Design the first bone of a soft prosthetic thumb. It sits between two flexible hinges, and silicone is cast round it.

Origin on the first hinge line; y along the thumb, z toward its back; mm.

- Hinge lines at y 0 and y 23, bending toward the palm by 75° and 60°. The neighbouring bones end 1.3 short of each line.
- Each hinge has a block in this bone, from 4.6 to 9.2 off its line, 8 wide, from z -1.85 to 2.3. The web between block and line is 1.2 thick at the first hinge and 2.1 at the second.
- A steel tendon, 0.9 thick with its slippery jacket, pulls up to 61 N. It passes at z -5 at the first hinge and z -3.4 at the second, and must not be bent sharply or sawn.
- Room: a cylinder of 17 diameter, its axis at z -1.
- Hinges must go in without glue.
- Quantity: 10 a year.

The brief packs two hinge pockets and a sloping tendon way into a bone 20.4 mm long. Printed PLA gives all of that in one piece.

- The body is round and waisted: 7.4 mm in radius near the first hinge, 6.4 in the middle and 7 near the second. Its domed ends leave room for thicker silicone at the joints, where it stretches most.
- Both pockets open sideways, to opposite sides, so the hinges slide in. They are 0.2 mm lower than the blocks, which holds the hinges until the casting shuts them in.
- The palm side of each end is cut back 45°. Two such ends leave room for the 75° bend.
- The bore is 1.5 mm and slopes between the two heights with bends of 15 mm radius. At the second hinge 0.9 mm of bone remains between bore and pocket.
- Round lips of 2 mm radius carry the tendon over the bore's mouths when the joints bend.

CAD program (CadQuery, mm):

```python
"""Thumb proximal phalanx."""

import math
import cadquery as cq

WIDTH, BLOCK, FREE = 8, 4.6, 9.2  # of the hinges at both ends
WEBS, RELIEFS = (1.2, 2.1), (1.6, 2)  # the hinge at the far end is stiffer
HINGE_GRIP = 0.2
BONE_GAP = 2.6  # between the ends of two bones
BONE_NOSE, BONE_FLAT = 3.6, 2.6  # length of a bone's domed end, and the radius of its flat
BONE_DROP = 1.2  # a bone's axis lies this far to the palm side of the hinges
RELIEF_ANGLE = 45  # the palm side of each bone end is cut back
TENDON_BORE, TENDON_DROP = 1.5, 3.4
BORE_WALL = 0.9  # two beads between that bore and a hinge's pocket, for which the large blocks are flatter on their palm side
THUMB_DROP = 5  # at the thumb's root, where the tendon has to bend the whole ball
LIP_R, LIP_TURN, LIP_WIDTH = 2, 40, 1.1  # each bore ends in a round lip, over which the tendon leaves the bone
LIP_FALL, LIP_RUN = LIP_R * (1 - math.cos(math.radians(LIP_TURN))), LIP_R * math.sin(math.radians(LIP_TURN))
LENGTH = 23
NEAR_R, WAIST_R, FAR_R = 7.4, 6.4, 7


def lip_at(drop, relief):
    """From a hinge to where the lips of the bores begin."""
    return BONE_GAP / 2 + drop + TENDON_BORE / 2 + LIP_FALL - relief + LIP_RUN


THUMB_BEND, SLOPE_IN = 15, 2  # radius of the bends in the thumb tendon's bore, and from a lip to where it slopes


def joint_cut(web, relief, mouth, reach=12):
    """What a joint takes out of a bone's end: the relief on the palm side, and the pocket, open toward x = mouth."""
    end = BONE_GAP / 2
    back = end + reach / math.tan(math.radians(RELIEF_ANGLE))
    wedge = (
        cq.Workplane("YZ")
        .polyline([(-back, -relief - reach), (back, -relief - reach), (end, -relief), (-end, -relief)])
        .close()
        .extrude(reach, both=True)
    )
    top = BLOCK / 2
    palm = min(top, TENDON_DROP - TENDON_BORE / 2 - BORE_WALL + HINGE_GRIP / 2)
    depth = mouth * (WIDTH / 2 + reach)
    at, middle = (FREE + BLOCK) / 2, (top - palm) / 2
    pocket = (
        cq.Workplane("YZ", origin=(-mouth * WIDTH / 2, 0, 0))
        .rect(FREE, web)
        .extrude(depth)
        .pushPoints([(-at, middle), (at, middle)])
        .rect(BLOCK, top + palm - HINGE_GRIP)
        .extrude(depth)
    )
    return wedge.union(pocket)


def bore_lips(drop, relief, side):
    """What rounds the palm side of a bore's mouth: side = 1 on the bone beyond the hinge, -1 on the one before it."""
    lip, turn = lip_at(drop, relief), math.radians(LIP_TURN)
    top = -drop - TENDON_BORE / 2
    end = (side * (lip - LIP_RUN), top - LIP_FALL)
    crown = (side * (lip - LIP_R * math.sin(turn / 2)), top - LIP_R * (1 - math.cos(turn / 2)))
    out = (end[0] - side * math.cos(turn), end[1] - math.sin(turn))
    return (
        cq.Workplane("YZ")
        .moveTo(side * lip, top)
        .threePointArc(crown, end)
        .lineTo(*out)
        .lineTo(out[0], -drop)
        .lineTo(side * lip, -drop)
        .close()
        .extrude(LIP_WIDTH / 2, both=True)
    )


def phalanx_bore():
    """Sloping from lip to lip."""
    near, far = -THUMB_DROP, -TENDON_DROP
    a = lip_at(THUMB_DROP, RELIEFS[0]) + SLOPE_IN
    b = LENGTH - lip_at(TENDON_DROP, RELIEFS[1]) - SLOPE_IN
    slope = math.atan2(far - near, b - a)
    bend = THUMB_BEND * math.tan(slope / 2)
    dy, dz = bend * math.cos(slope), bend * math.sin(slope)
    path = (
        cq.Workplane("YZ")
        .moveTo(0, near)
        .lineTo(a - bend, near)
        .tangentArcPoint((a + dy, near + dz), relative=False)
        .lineTo(b - dy, far - dz)
        .tangentArcPoint((b + bend, far), relative=False)
        .lineTo(LENGTH, far)
        .wire()
    )
    return cq.Workplane("ZX", origin=(0, 0, near)).circle(TENDON_BORE / 2).sweep(path)


OUT, ALONG, IN = (0.15, 1), (1, 0), (0.15, -1)


def round_phalanx():
    """The waisted body of the phalanx, with its origin on its own hinge."""
    end = BONE_GAP / 2
    return (
        cq.Workplane("YZ", origin=(0, 0, -BONE_DROP))
        .moveTo(end, 0)
        .lineTo(end, BONE_FLAT)
        .spline(
            [
                (end + BONE_NOSE, NEAR_R),
                (LENGTH / 2, WAIST_R),
                (LENGTH - end - BONE_NOSE, FAR_R),
                (LENGTH - end, BONE_FLAT),
            ],
            tangents=[OUT, ALONG, ALONG, ALONG, IN],
            scale=False,
            includeCurrent=True,
        )
        .lineTo(LENGTH - end, 0)
        .close()
        .revolve(360, (0, 0), (1, 0))
    )


result = (
    round_phalanx()
    .cut(joint_cut(WEBS[0], RELIEFS[0], 1))
    .cut(joint_cut(WEBS[1], RELIEFS[1], -1).translate((0, LENGTH, 0)))
    .cut(phalanx_bore())
    .cut(bore_lips(THUMB_DROP, RELIEFS[0], 1))
    .cut(bore_lips(TENDON_DROP, RELIEFS[1], -1).translate((0, LENGTH, 0)))
)
```
